This base carries a small indoor robot arm on a machine plate with four M8 bolts on a 150 mm square and two 6 mm dowels, 75 mm ahead of the turning axis and 54 mm to each side; it takes about 150 N m of tilt and 137 N m of twist. Measured up from the plate, it seats a reducer ring of 85 mm diameter at 136 mm (sixteen M4 on 75), a 120 mm bearing at 166, a clamping ring at 169 (eight M6 on 143) and, from below, an O-ringed seal flange at 125 (64 mm pilot, four M4 on 95). A 60 mm square motor hangs from a plate under a face at 95, 86 mm behind the axis and 26 mm left, a connector panel closes the rear at 157 mm, each side needs three M8 threads 38 mm apart at 154, and we build 1,200 a year. A sheet cover closes the base from below, let in 3 mm and held by six M3 screws. A cable bracket hangs from two M4 in the face at 95, and the motor plate's tension screw, 90 mm behind the axis and 17 mm right, is reached from above through a 14 mm hole with a plug.

A closed column with a motor room behind it suits a casting with a sand core. At 1,200 a year a gravity die in A356 pays, and the part is then milled from below and above and painted.

The column is 160 mm outside with a 7 mm wall below the deck, and the motor box has 5 mm side walls. Tilt puts only 150 / 0.15 / 2 = 500 N on each rear foot bolt, so a foot 14 mm thick under the bolt heads is ample. The foot's holes are 9 mm, since 11 mm would leave the 13 mm head of an M8 bolt a rim of only 1 mm to press on. Even on the 2 mm it has, a bolt tightened to 17 kN would press with about 250 N/mm², more than A356 bears: put a hardened 16 mm washer under each head, which halves that, and for which the 19 mm seats have room.

A 13 mm deck takes the reducer from above and the seal flange from below. The flange's bore opens with a 30° cone, 2 mm deep, so the O-ring is squeezed in and not cut.

The middle M8 hole on each side would break into the gear room: its drill ends 63.6 mm from the axis and the room's wall is at 65. A boss inside brings the wall to 59 mm there and keeps the hole blind.

The model, in CadQuery:

```python
"""Base."""

import math
import cadquery as cq

DRAFT = math.tan(math.radians(1.1))
STOCK = 1  # on cast faces that are machined
GEAR_FIT = 0.01  # H6/h5 on the pilots that centre a strain wave gear
LEAD = 0.5
PITCH = {2: 0.4, 2.5: 0.45, 3: 0.5, 4: 0.7, 5: 0.8, 6: 1, 8: 1.25, 10: 1.5}
CLEAR = {2: 2.4, 2.5: 2.9, 3: 3.4, 4: 4.5, 5: 5.5, 6: 6.6, 8: 9}
SLOT_TRAVEL = 1.5
TOP, BOTTOM = ("XY", 1), ("XY", -1)
RIGHT, LEFT = ("XZ", 1), ("XZ", -1)
REAR = ("YZ", -1)
CENTRE = (0, 0)


def polar(r, angle, at=CENTRE):
    return at[0] + r * math.cos(math.radians(angle)), at[1] + r * math.sin(math.radians(angle))


def bearing_to(a, b):
    return math.degrees(math.atan2(b[1] - a[1], b[0] - a[0]))


def bolt_circle(pcd, count, start=0, at=CENTRE):
    return [polar(pcd / 2, start + 360 * k / count, at) for k in range(count)]


def four(u, v, at=CENTRE):
    return [(at[0] + a * u, at[1] + b * v) for a, b in ((1, 1), (-1, 1), (-1, -1), (1, -1))]


def disc(d, at=CENTRE):
    return [(*at, d / 2)]


def oblong(u0, u1, v0, v1, r):
    return [(u1 - r, v1 - r, r), (u0 + r, v1 - r, r), (u0 + r, v0 + r, r), (u1 - r, v0 + r, r)]


def pad(width, height, r, at=CENTRE):
    return oblong(at[0] - width / 2, at[0] + width / 2, at[1] - height / 2, at[1] + height / 2, r)


def slot(a, b, width):
    return [(*a, width / 2), (*b, width / 2)]


def both_v(half):
    """A half above the u axis, followed by its mirror image."""
    return half + [(u, -v, r) for u, v, r in reversed(half) if v]


def both_u(half):
    return half + [(-u, v, r) for u, v, r in reversed(half) if u]


def rounded(corners):
    """The shape of a polygon whose corners (u, v, radius) are filleted."""
    shape = []
    for a, b, c in zip(corners[-1:] + corners, corners, corners[1:] + corners[:1]):
        way = bearing_to(a, b)
        bend = (bearing_to(b, c) - way + 180) % 360 - 180
        r = math.copysign(b[2], bend)
        shape.append((*polar(r / math.cos(math.radians(bend / 2)), way + bend / 2 + 90, b), r))
    return shape


def arcs(shape, inset=0):
    """Centre, signed radius, first normal and sweep of each arc of a shape that is shrunk by inset."""
    normals = [bearing_to(a, b) - math.degrees(math.acos((a[2] - b[2]) / math.dist(a[:2], b[:2])))
               for a, b in zip(shape, shape[1:] + shape[:1])]
    result = []
    for (u, v, r), first, last in zip(shape, normals[-1:] + normals, normals):
        sweep = (last - first) % 360 if r > 0 else -((first - last) % 360)
        radius = max(r - inset, 0.4) if r > 0 else min(r - inset, -0.4)
        shift = (r - inset - radius) / math.cos(math.radians(sweep / 2))
        result.append((polar(shift, first + sweep / 2, (u, v)), radius, first, sweep))
    return result


def grown(shape, by):
    return [(*at, r) for at, r, _, _ in arcs(shape, -by)]


def section(side, level, shape, inset=0):
    """The closed outline of a shape at a level."""
    plane, way = side
    sketch = cq.Workplane(plane).workplane(offset=way * level)
    if len(shape) == 1:
        u, v, r = shape[0]
        return sketch.moveTo(u, v).circle(r - inset)
    runs = [[polar(r, first + sweep * k / 2, at) for k in range(3)] for at, r, first, sweep in arcs(shape, inset)]
    start, middle, end = runs[0]
    sketch = sketch.moveTo(*start).threePointArc(middle, end)
    for start, middle, end in runs[1:]:
        sketch = sketch.lineTo(*start).threePointArc(middle, end)
    return sketch.close()


def prism(side, shape, low, high, inset=0):
    _, way = side
    return section(side, low, shape, inset).extrude(way * (high - low))


def tapered(side, shape, *levels):
    """A loft of one shape through (level, inset) pairs."""
    wires = [section(side, level, shape, inset).val() for level, inset in levels]
    return cq.Workplane(obj=cq.Solid.makeLoft(wires, True))


def drafted(shape, half):
    """A side profile with draft both ways from the parting at y = 0."""
    return tapered(RIGHT, shape, (-half, 0), (0, -half * DRAFT), (half, 0))


def trimmed(profile, half, side, shape, low, high):
    """A drafted side profile, trimmed to an outline seen from another side."""
    return drafted(profile, half).intersect(prism(side, shape, low, high))


def spun(points):
    """A revolve of (radius, level) points."""
    return cq.Workplane("XZ").polyline(points).close().revolve(360, (0, 0, 0), (0, 1, 0))


def turned(side, level, points, profile):
    """Round tools at points of a side, from (radius, height) profiles whose heights count outward."""
    plane, way = side
    tool = spun([(r, way * z) for r, z in profile]).val()
    return (
        cq.Workplane(plane)
        .workplane(offset=way * level)
        .pushPoints(points)
        .eachpoint(lambda loc: tool.moved(loc), useLocalCoordinates=True)
    )


def plain(side, level, points, d, depth):
    return turned(side, level, points, [(0, 0), (d / 2, 0), (d / 2, -depth), (0, -depth)])


def register(side, level, d, depth):
    """A fitted bore with a lead-in chamfer."""
    r = d / 2
    return turned(side, level, [CENTRE], [(0, 0), (r + LEAD, 0), (r, -LEAD), (r, -depth), (0, -depth)])


def seal_lead(side, level, d, depth, angle=30):
    """The cone by which an O-ring enters a bore."""
    mouth = d / 2 + depth * math.tan(math.radians(angle))
    return turned(side, level, [CENTRE], [(0, 0), (mouth, 0), (d / 2, -depth), (0, -depth)])


def tap_drill(d):
    return 6.8 if d == 8 else round(d - PITCH[d], 2)


def tapped(side, level, points, d, depth):
    """Blind threads, each with its tap drill and drill point."""
    r, core, deep = d / 2, tap_drill(d) / 2, depth + 2.5 * PITCH[d]
    tip = deep + core * math.tan(math.radians(20))
    return turned(side, level, points, [(0, 0), (r, 0), (r, -depth), (core, -depth), (core, -deep), (0, -tip)])


GEAR_OD, GEAR_WIDTH, GEAR_PCD, GEAR_COUNT = 85, 10, 75, 16
J1_BEARING_OD = 120

FOOT, FOOT_T, FOOT_CORNER, FOOT_SPOT = 180, 16, 15, 14
FOOT_HOLES = four(75, 75)  # for M8 bolts, each with a hardened 16 mm washer
FOOT_DOWELS = [(75, 54), (75, -54)]
COLUMN_D = 160
COLUMN_BORE = 146
COLUMN_TOP = 169
BOX_REAR, BOX_HALF, BOX_WALL, BOX_FLOOR = 157, 65, 5, 3
BOX_SIDE = rounded([(-BOX_REAR - STOCK, BOX_FLOOR - STOCK, 0.5), (-30, BOX_FLOOR - STOCK, 1), (-30, 166, 1), (-90, 166, 30), (-BOX_REAR - STOCK, 151, 0.5)])
BOX_END = rounded(both_u([(BOX_HALF, -40, 6), (BOX_HALF, 118, 12), (55.5, 144, 12), (50, 180, 6)]))
BOX_OPENING = rounded(both_u([(50, 9, 3), (57, 17, 3), (57, 118, 5), (51, 137, 3), (38, 137, 2), (34, 145, 2)]))
BOLT_SCALLOP = [(-75, 34, 2.5), (-79.5, 19, 3), (-70.5, 19, 3)]
PAD_SHAPE, PAD_FACE, PAD_HOLES = oblong(-48, 48, 145, 163, 1.5), 77, [(-38, 154), (0, 154), (38, 154)]
PAD_BOSS, PAD_BOSS_FACE = oblong(-9, 9, 130, 165, 3), 59  # keeps the middle pad holes out of the gear room
RING_SCREWS, RING_LIP = bolt_circle(143, 8, 22.5), 111
J1_BEARING_AT, J1_SEAT, DECK_TOP, DECK_UNDER = 166, 146, 138, 125
J1_FLANGE_PILOT, J1_FLANGE_SCREWS = 64, bolt_circle(95, 4, 45)
SHELF = rounded([(-124, -70, 2), (-45, -70, 2), (-45, -34, 5), (-74, -34, 4), (-74, -8, 5), (-124, -8, 5)])  # carries the J1 motor
SHELF_UNDER = 95
SHELF_TOP = 102.5
CAP_AT, CAP_D, CAP_HEAD, CAP_SEAT = (-90, -17), 14, 17, 165.5
CAP_BOSS = [(*CAP_AT, 15), (CAP_AT[0] + 13.5, 0, 2), (CAP_AT[0] - 13.5, 0, 2)]  # runs on to the parting
J1_PLATE_SCREWS = [(-114, -17), (-102, -38)]
BRACKET_SCREWS = [(-52, -40), (-64, -40)]
BASE_COVER_SHAPE = [(0, 0, 82), (-58, 72, -10), (-149, 56, 6), (-149, -56, 6), (-58, -72, -10)]
BASE_COVER_SCREWS = [polar(77, a) for a in (30, 110, 250, 330)] + [(-138, 57), (-138, -57)]
PANEL_SCREWS = [(43, 145), (-43, 145), (59, 10), (-59, 10)]
PANEL_BOSS_L = 16  # the lower two run into the bosses of the bottom cover


def base_outside():
    r = COLUMN_D / 2
    column = (
        cq.Workplane("XZ")
        .moveTo(0, COLUMN_TOP + 5)
        .lineTo(r, COLUMN_TOP + 5)
        .lineTo(r, 23)
        .tangentArcPoint((r + 5, 15.5), relative=False)
        .lineTo(r + 5, 5)
        .lineTo(0, 5)
        .close()
        .revolve(360, (0, 0, 0), (0, 1, 0))
        .intersect(drafted(oblong(-100, 100, 0, COLUMN_TOP + STOCK, 1), 88))
    )

    half, crown = FOOT / 2, FOOT / 2 * DRAFT
    plan = rounded(both_v([(half + crown, 0, 40), (half, half, FOOT_CORNER), (-half, half, FOOT_CORNER), (-half - crown, 0, 40)]))
    foot = (
        trimmed(oblong(-100, 100, -STOCK, FOOT_T - 1, 1), half + 2, TOP, plan, -5, 25)
        .edges()
        .filter(lambda e: e.Center().z > FOOT_T - 2 and abs(e.Center().x) + abs(e.Center().y) > half / 2)
        .fillet(2)
    )

    body = (
        foot.union(column)
        .union(trimmed(BOX_SIDE, BOX_HALF + 2, REAR, BOX_END, 0, 180))
        .union(trimmed(oblong(-120, -60, 150, CAP_SEAT + 1.5, 1), 35, TOP, CAP_BOSS, 155, 175))
        .union(drafted(PAD_SHAPE, PAD_FACE + STOCK))
    )
    for side in (LEFT, RIGHT):
        body = body.cut(tapered(side, BOLT_SCALLOP, (BOX_HALF - 1, 1.5), (BOX_HALF + 0.3, -0.3)))
    return body


def base_core():
    box_room = (
        prism(RIGHT, rounded([(4 - BOX_REAR, -30, 3), (-30, -30, 3), (-30, 162, 3), (-90, 162, 30), (4 - BOX_REAR, 147.5, 3)]), -70, 70)
        .intersect(prism(REAR, BOX_END, 0, 180, BOX_WALL))
        .cut(prism(TOP, disc(COLUMN_D - 1), DECK_UNDER - STOCK, 180))
    )
    core = spun([(0, -30), (COLUMN_BORE / 2, -30), (COLUMN_BORE / 2, DECK_UNDER - STOCK), (J1_FLANGE_PILOT / 2 - STOCK, DECK_UNDER - STOCK),
                 (J1_FLANGE_PILOT / 2 - STOCK, DECK_TOP), (62, DECK_TOP), (65, DECK_TOP + 3), (65, 154), (62, 157), (RING_LIP / 2 - STOCK, 157),
                 (RING_LIP / 2 - STOCK, COLUMN_TOP + 1.5), (84, COLUMN_TOP + 1.5), (84, 200), (0, 200)])  # its print leaves a flat to hold on
    for side in (LEFT, RIGHT):
        core = core.cut(prism(side, PAD_BOSS, PAD_BOSS_FACE, PAD_FACE))
    core = (
        core.union(box_room)
        .cut(prism(TOP, SHELF, SHELF_UNDER - STOCK, SHELF_TOP + STOCK))
        .cut(prism(TOP, oblong(-170, 9 - BOX_REAR, -70, 70, 1), -40, 9))  # sill under the connector plate
    )
    for p in BASE_COVER_SCREWS[-2:]:
        core = core.cut(prism(TOP, slot(p, (p[0], p[1] * 1.2), 9), -40, 16))
    for y, z in PANEL_SCREWS:
        boss = slot((y, z), (y * 1.3, z + math.copysign(10, z - 80)), 10)
        core = core.cut(prism(REAR, boss, BOX_REAR - PANEL_BOSS_L, BOX_REAR))
    return (
        core.union(prism(REAR, BOX_OPENING, BOX_REAR - 6, BOX_REAR))
        .union(prism(REAR, oblong(-72, 72, -6, 160, 11), BOX_REAR, BOX_REAR + 30))  # the core's print forms the flat seat of the connector plate
    )


flats = [
    prism(BOTTOM, pad(FOOT + 24, FOOT + 24, 14), 0, 4),  # mounting face
    prism(BOTTOM, grown(BASE_COVER_SHAPE, 0.5), -BOX_FLOOR, 1),  # cover recess
    prism(BOTTOM, oblong(-175, -FOOT / 2 - 2, -80, 80, 7), -BOX_FLOOR, 1),  # underside of the box
    *[prism(BOTTOM, pad(30, 30, 7, (0, y)), -2, 2) for y in (FOOT / 2 - 5, 5 - FOOT / 2)],  # lifting notches
    prism(BOTTOM, oblong(-136, -33, -52, 4, 10.5), -SHELF_UNDER, 2 - SHELF_UNDER),  # motor plate seat
    prism(BOTTOM, disc(106), -DECK_UNDER, 2 - DECK_UNDER),  # seal flange seat
    prism(TOP, disc(COLUMN_D + 10), COLUMN_TOP, COLUMN_TOP + 4),  # ring seat
    prism(TOP, disc(CAP_HEAD + 3, CAP_AT), CAP_SEAT, CAP_SEAT + 3),  # cap seat
    *[prism(TOP, pad(130, 24, 11, (0, way * (PAD_FACE + 12))), 143, 173) for way in (1, -1)],  # side pads
]

SPLINE_FACE = J1_SEAT - GEAR_WIDTH
holes = [
    seal_lead(BOTTOM, -DECK_UNDER, J1_FLANGE_PILOT, 2),  # O-ring lead-in
    tapped(BOTTOM, -BOX_FLOOR, BASE_COVER_SCREWS, 3, 7),  # cover screws
    plain(BOTTOM, -SHELF_UNDER, J1_PLATE_SCREWS + BRACKET_SCREWS, 4, 9),  # plate screws
    plain(BOTTOM, -DECK_UNDER, J1_FLANGE_SCREWS, 4, DECK_TOP - DECK_UNDER),  # seal flange screws
    plain(BOTTOM, 0, FOOT_HOLES, CLEAR[8], FOOT_T + 1),  # foot bolts
    plain(BOTTOM, 0, FOOT_DOWELS, 6, FOOT_T + 1),  # foot dowels
    plain(TOP, COLUMN_TOP, [CENTRE], RING_LIP, 13),  # throat
    register(TOP, COLUMN_TOP, J1_BEARING_OD, COLUMN_TOP - J1_BEARING_AT),  # bearing register
    register(TOP, DECK_TOP, GEAR_OD + GEAR_FIT, DECK_TOP - SPLINE_FACE),  # spline register
    register(TOP, SPLINE_FACE, J1_FLANGE_PILOT, 12),  # seal flange pilot
    plain(TOP, FOOT_SPOT + 3, FOOT_HOLES, 19, 3),  # bolt seats
    tapped(TOP, COLUMN_TOP, RING_SCREWS, 6, 11),  # ring screws
    plain(TOP, SPLINE_FACE, bolt_circle(GEAR_PCD, GEAR_COUNT), 4, 11),  # spline screws
    plain(TOP, CAP_SEAT, [CAP_AT], CAP_D, CAP_SEAT - SHELF_TOP),  # tool access
    plain(BOTTOM, -SHELF_UNDER, [CAP_AT], CLEAR[4] + 2 * SLOT_TRAVEL, 9),  # tension screw
    tapped(REAR, BOX_REAR, PANEL_SCREWS, 4, 8.5),  # panel screws
    *[tapped(side, PAD_FACE, PAD_HOLES, 8, 9) for side in (LEFT, RIGHT)],  # pad holes
]

link = base_outside().cut(base_core())
for flat in flats:
    link = link.cut(flat)
link = link.cut(cq.Workplane().newObject([tool for group in holes for tool in group.vals()]))

result = link
```
